A cabinet door of 1.9 mm steel sheet, 2,194 mm high, needs support near its latch edge. A gasket there pushes back with about 0.1 N per mm of height, and the latches hold the door only at top, middle and bottom, roughly 1,090 mm apart. We want it to bow less than 1 mm between them so that the gasket keeps sealing.

Datums are the door's inner face, its mid-height and the latch spindle's axis. The latch parts sweep up to 37 mm from that axis on the hinge side, and a card holder begins at 167 mm. Gaskets cross the door at 1,068 mm above and below the middle. With the door shut, the nearest trim lies 33 mm behind its inner face. The outside of the door must show no fasteners. It is painted after assembly. Volume is 2,000 a year, one per door.

Stiffness in a shallow space calls for metal away from the door's skin. A hat section does this, and once welded down it closes into a box with the door. An angle of the same height would leave an open section.

It is 1.9 mm DC01, laser-cut and folded four times, then spot welded and powder coated with the door. The crown is about 50 mm wide and stands 21 mm off the skin, within the 33 mm. Each brim keeps about 19 mm flat for the welds, and the whole is 98 mm wide, which fits the 130 mm strip.

The hat alone has about 17,000 mm⁴. Under the gasket it bows 5 × 0.1 × 1,090⁴ / (384 × 210,000 × 17,000) = 0.5 mm, before the skin helps. At 2,060 mm long it ends 38 mm short of each gasket.

CAD program (build123d, mm):

```python
"""Door stiffener. z = 0 is the door's inner face and y = 0 its mid-height.
x = 0 is the middle of the hat, which stands 90 mm from the latch spindle's axis, toward the hinges (+x)."""

from build123d import *

SHEET = 1.9  # 14 gauge; an inner bend radius is one thickness, unless it is named
LONG_R = 4  # inside the four folds
STIFFENER_L = 2060
STIFFENER_W = 50
STIFFENER_H = 20
STIFFENER_BRIM = 24
Y = Vector(0, 1, 0)


def about(middle, size):
    return middle - size / 2, middle + size / 2


def bent(points, t, r=None):
    """The section of a sheet of thickness t whose middle runs through the points, with inner radius r."""
    with BuildSketch() as sketch:
        with BuildLine():
            FilletPolyline(*points, radius=(r or t) + t / 2)
        trace(line_width=t)
    return sketch.sketch


def along_y(sketch, ys, mode=Mode.ADD):
    """Extrudes an (x, z) sketch."""
    extrude(Plane.XZ.offset(-ys[0]) * sketch, ys[1] - ys[0], dir=Y, mode=mode)


x, z, brim = STIFFENER_W / 2, -SHEET / 2, STIFFENER_W / 2 + STIFFENER_BRIM
with BuildPart() as part:
    along_y(bent([(-brim, z), (-x, z), (-x, -STIFFENER_H), (x, -STIFFENER_H), (x, z), (brim, z)], SHEET, LONG_R), about(0, STIFFENER_L))

result = part.part
```
